This arm carries and lifts the squeegee of a floor scrubber. Datum: floor below the drive axle's middle; y rearward, z up.

It turns on two 10 mm shoulder screws at y −62, z 165, in bushes of 12 mm outside diameter with 1 mm flanges. The screws are held in two fixed plates with outer faces at x ±39.5; the bushes belong in the arm. A 20 mm upright post at y 70 carries the squeegee; it is welded in, with a 62 mm collar under the arm whose top is at z 142. A 16 mm stop pin stands at y 120. The actuator's cross pin is at y 118, z 184, between two welded lugs within x ±15, and goes in from the side.

The motor brakes below reach z 135. The arm swings up 9° and down 4°.

Someone may step on the raised squeegee: 400 N at y 307 on the centreline, or at x 293, y 211. Constant wet and detergent. 1,500 a year.

The foot at the squeegee's end is the worst case. It twists the arm with 400 N × 0.293 m = 117 N m, which the two pivots take as about 1,360 N up and down. The pivots should therefore stand wide apart, and each side of the arm must bend little.

I fold a channel from 4 mm stainless 304, 90 mm wide with walls 35 mm high. The walls pass outside the fixed plates, which puts the pivots 86 mm apart. A wall with its half of the floor then sees roughly 120 MPa at the collar's edge, against a yield of 205 MPa. A closed box would be stiffer in twist, but the actuator has to reach in from above.

The floor lies on the collar at z 142, 7 mm above the brakes, which leaves about 2.5 mm when the arm is 4° down. Toward the rear the walls drop by 13 mm, so the cross pin and its key go in over them. The blank is laser-cut; after folding, the bush holes are drilled and then reamed to 12 H7 through both walls in one pass, so that the bushes press in and line up.

The model, in OpenSCAD:

```openscad
// Lift arm.

$fn = 96;

LUG_T = 4;
BUSH_D = 12;
ARM_PIVOT = [-62, 165];
ARM_X = 45;
ARM_Z = [142, 177];
ARM_Y = [-76, 136];
SWING_Y = 70;
SWING_D = 20;
STOP_PIN_R = 50;
STOP_PIN_D = 16;

eps = 0.01;
low = ARM_Z[0];
high = ARM_Z[1];

// Sketch in (x, z), extruded backward from y.
module facing(y, depth) {
    translate([0, y, 0]) rotate([90, 0, 0]) linear_extrude(depth) children();
}

// Sketch in (y, z), extruded through both walls.
module across() {
    translate([-ARM_X - eps, 0, 0]) rotate([90, 0, 90])
        linear_extrude(2 * (ARM_X + eps)) children();
}

// Upright section with round bottom corners; the bend is centred two thicknesses in.
module trough(r, top) {
    bend = 2 * LUG_T;
    half = ARM_X - bend + r;
    hull() {
        for (x = [-1, 1] * (ARM_X - bend))
            translate([x, low + bend]) circle(r);
        translate([-half, low + bend]) square([2 * half, top - low - bend]);
    }
}

// Sheet bent into a channel; the inside radius is one thickness.
module channel() {
    difference() {
        trough(2 * LUG_T, high);
        trough(LUG_T, high + eps);
    }
}

module floor_hole(d, y) {
    translate([0, y, low - eps]) cylinder(d = d, h = LUG_T + 2 * eps);
}

difference() {
    facing(ARM_Y[1], ARM_Y[1] - ARM_Y[0]) channel();

    // the clevis screw goes in over the walls
    across() polygon([
        [40, high],
        [104, high - 13],
        [ARM_Y[1] + eps, high - 13],
        [ARM_Y[1] + eps, high + eps],
        [40, high + eps]
    ]);
    across() translate(ARM_PIVOT) circle(d = BUSH_D);
    floor_hole(SWING_D + 0.3, SWING_Y);
    floor_hole(STOP_PIN_D + 0.3, SWING_Y + STOP_PIN_R);
}
```
